- Wipes dust off a flat steel strip, 16 mm wide, as a carriage travels along it at up to 100 mm/s.
- One in each end opening of the carriage: 100,000 a year.
- Datum: the strip's upper face at the carriage's end. The opening is 20 wide and its ceiling is 6.12 above the datum. Going inward, the strip rises by 0.3 over the first 4.
- Backed by a plastic shoe, whose outer face lies 4 inside the carriage's end. Nothing may stand out beyond that end.
- Must stay in light contact as it wears, without adding noticeable drag.
- Meets wood dust, fine chips and smoke residue; replaced together with its shoe.

Felt holds fine dust, gives under chips and does not scratch steel. A plain block is enough, and a steel-rule die cuts it from sheet in one stroke.

The block is 20 mm wide to fill the opening, so it also closes the 2 mm beside each edge of the strip. It is 4 mm thick, is glued to the shoe and ends flush with the carriage. The height is 7.22 mm where there is 6.12 mm of room. That squeezes the felt by 1.1 mm, or 15%, at its outer face and by 0.3 mm more at its inner face: a reserve for wear at a light pressure. Corners of 0.5 mm radius finish the outline.

The model, in build123d:

```python
"""Wiper. y = 0 is the opening's ceiling and z = 0 the shoe's outer face; y points up, z out of the carriage."""

from build123d import *

BODY = 48
HALF = BODY / 2
GROOVE_DEPTH = 1.5
DECK = HALF - GROOVE_DEPTH
STRIP_T = 0.08  # with rounded edges
WINDOW_W, WINDOW_TOP = 20, 28.7
WIPER_T, WIPER_R, WIPER_SQUEEZE = 4, 0.5, 1.1  # the felt is squeezed 15%
WIPER_H = WINDOW_TOP - DECK - STRIP_T + WIPER_SQUEEZE

with BuildPart() as wiper:
    with BuildSketch():
        RectangleRounded(WINDOW_W, WIPER_H, WIPER_R, align=(Align.CENTER, Align.MAX))
    extrude(amount=WIPER_T)

result = wiper.part
```
